- Top and back cover of a robot arm's cable housing, where hose and gripper connections come in.
- Datum: tool axis, arm underside; x backwards, s down the slope.
- Neighbours: the tower's back wall at x 165, which ends at z 314; casting rim z 115, with a lip inside the covers up to z 134 and x 307.5; elbow cover from x 310.5.
- A stiff plate lies under a 45° slope from x 240, z 314 to x 310, z 244, and carries all loads.
- Through the slope: M36 gland at s 47, y 0; M12 unions at s 25, 47, 69, y −52; M12 button at s 78, y 48; 21 mm socket body at s 40, y 48, M3 screws 30 apart along s.
- Side covers lie at y ±73, M3 at (x, z) 183, 305; 230, 305; 301, 228.
- Leads pass backwards at z 130–200; screws at y ±38, z 220 are tightened from behind.
- 300 a year.

With the loads carried by the plate beneath, this is only a skin: 1.5 mm 5052, which bends to an inner radius of 1.5, laser-cut and folded, then powder-coated.

One strip forms top, slope and back. Top and back have 18 mm side flanges with 4.2 mm holes for M3 clinch nuts, so the side covers screw on from outside. The slope has none, since flanges there would collide at the 45° corners. Its edges run out to y ±72.5 instead and close the gap. The flanges stop 4.5 mm short of each bend, and are bent first.

The gland's hole is 36.5, the M12 holes 12.4, and the user socket's 22. A window of 100 × 104 in the back, from z 124 to 228, passes the leads and lets a key reach the screws at z 220. The elbow cover hides it.

The part in OpenSCAD (millimetres):

```openscad
// Middle panel.

$fn = 96;

SHEET_HOLE = 4;  // M3 in covers, for the scatter of bending and rolling
CLINCH_HOLE = 4.2;  // M3
HOSE_THREAD = 36;
HEAD_W = 150;
RIM_Z = 115;
LIP_Z = 134;
SKIN_T = 2;
SHEET_T = 1.5;
SEAM = 0.5;
FLANGE_W = 18;
SCREW_INSET = 9;
TOWER_BACK = 165;
MIDDLE_Z = 314;
SLOPE_X = 240;
MIDDLE_BACK = 310;
SLOPE_Z = MIDDLE_Z - (MIDDLE_BACK - SLOPE_X);
WAIST_SCREW_Z = 228;
MIDDLE_SCREW_X = [183, 230];
CABLE_WINDOW = [100, 104, 176];  // width, height, centre z
CABLE_WINDOW_R = 10;
// down the slope, and across
GLAND_S = 47;
UNION_S = [25, 47, 69];
UNION_Y = -52;
USER_S = 40;
USER_Y = 48;
BUTTON_S = 78;
UNION_THREAD = 12;
USER_HOLES = 30;
USER_CUT = 22;
INSIDE = HEAD_W / 2 - SKIN_T;  // half width between the covers
MIDDLE_SCREWS = [
    for (x = MIDDLE_SCREW_X) [x, MIDDLE_Z - SCREW_INSET],
    [MIDDLE_BACK - SCREW_INSET, WAIST_SCREW_Z]
];
USER_POINTS = [for (side = [-1, 1]) [USER_S + side * USER_HOLES / 2, USER_Y]];

SLOPE_L = (MIDDLE_BACK - SLOPE_X) * sqrt(2);
SLOPE_HOLES = [  // points, diameter
    [[[GLAND_S, 0]], HOSE_THREAD + 0.5],
    [[for (s = UNION_S) [s, UNION_Y], [BUTTON_S, USER_Y]], UNION_THREAD + 0.4],
    [[[USER_S, USER_Y]], USER_CUT],
    [USER_POINTS, SHEET_HOLE]
];
// x along the top, z down the back
x0 = TOWER_BACK + 1;
x1 = SLOPE_X - 3 * SHEET_T;
z1 = SLOPE_Z - 3 * SHEET_T;
z0 = LIP_Z + 1;
web = INSIDE - 2 * SHEET_T;
eps = 0.01;

// Unit vector to the right of a heading.
function right(a) = [sin(a), -cos(a)];

// One face of a bent sheet, with bends of radius r about the centres of the outer radius 2 * t.
function face(points, t, r) =
    let (
        last = len(points) - 1,
        steps = $fn / 4,
        ways = [for (i = [0 : last - 1])
            let (d = points[i + 1] - points[i]) atan2(d[1], d[0])]
    )
    [
        points[0] + (2 * t - r) * right(ways[0]),
        for (i = [1 : last - 1])
            let (
                m = right(ways[i - 1]),
                n = right(ways[i]),
                centre = points[i] + (m + n) * (2 * t / (1 + m * n))
            )
            for (k = [0 : steps])
                centre - r * right(ways[i - 1] + (ways[i] - ways[i - 1]) * k / steps),
        points[last] + (2 * t - r) * right(ways[last - 1])
    ];

// Section of a bent sheet, from the corners of its outside; the metal lies to their right. The inner radius is t.
module bent(points, t) {
    outer = face(points, t, 2 * t);
    inner = face(points, t, t);
    polygon(concat(outer, [for (i = [len(inner) - 1 : -1 : 0]) inner[i]]));
}

// Extrudes a view drawn in x and z to both sides.
module across(half) {
    rotate([90, 0, 0])
        linear_extrude(2 * half, center = true)
            children();
}

module pierce(points, d, half = HEAD_W) {
    across(half)
        for (p = points)
            translate(p) circle(d = d);
}

// Both turned-in edges of a panel that runs from start [x, z], tilted down from +x by angle.
module side_flanges(start, angle, length, width) {
    translate([start[0], 0, start[1]])
        rotate([0, angle, 0])
            for (side = [0, 1])
                mirror([0, side, 0])
                    rotate([90, 0, 90])
                        linear_extrude(length)
                            bent([[INSIDE - 3 * SHEET_T, 0], [INSIDE, 0], [INSIDE, -width]], SHEET_T);
}

// x runs down the slope, z out of it.
module on_slope() {
    translate([SLOPE_X, 0, MIDDLE_Z])
        rotate([0, 45, 0])
            children();
}

module cable_window() {
    translate([MIDDLE_BACK - SHEET_T - eps, 0, CABLE_WINDOW[2]])
        rotate([90, 0, 90])
            linear_extrude(SHEET_T + 2 * eps)
                offset(r = CABLE_WINDOW_R)
                    square([CABLE_WINDOW[0] - 2 * CABLE_WINDOW_R,
                            CABLE_WINDOW[1] - 2 * CABLE_WINDOW_R], center = true);
}

difference() {
    union() {
        across(web)
            bent([[x0, MIDDLE_Z], [SLOPE_X, MIDDLE_Z], [MIDDLE_BACK, SLOPE_Z], [MIDDLE_BACK, RIM_Z + SEAM]], SHEET_T);
        side_flanges([x0, MIDDLE_Z], 0, x1 - x0, FLANGE_W);
        side_flanges([MIDDLE_BACK, z1], 90, z1 - z0, FLANGE_W);
        on_slope()
            translate([2 * SHEET_T, -(INSIDE - SEAM), -SHEET_T])
                cube([SLOPE_L - 4 * SHEET_T, 2 * (INSIDE - SEAM), SHEET_T]);
    }
    on_slope()
        translate([0, 0, -SHEET_T - eps])
            linear_extrude(SHEET_T + 2 * eps)
                for (holes = SLOPE_HOLES, p = holes[0])
                    translate(p) circle(d = holes[1]);
    cable_window();
    pierce(MIDDLE_SCREWS, CLINCH_HOLE);
}
```
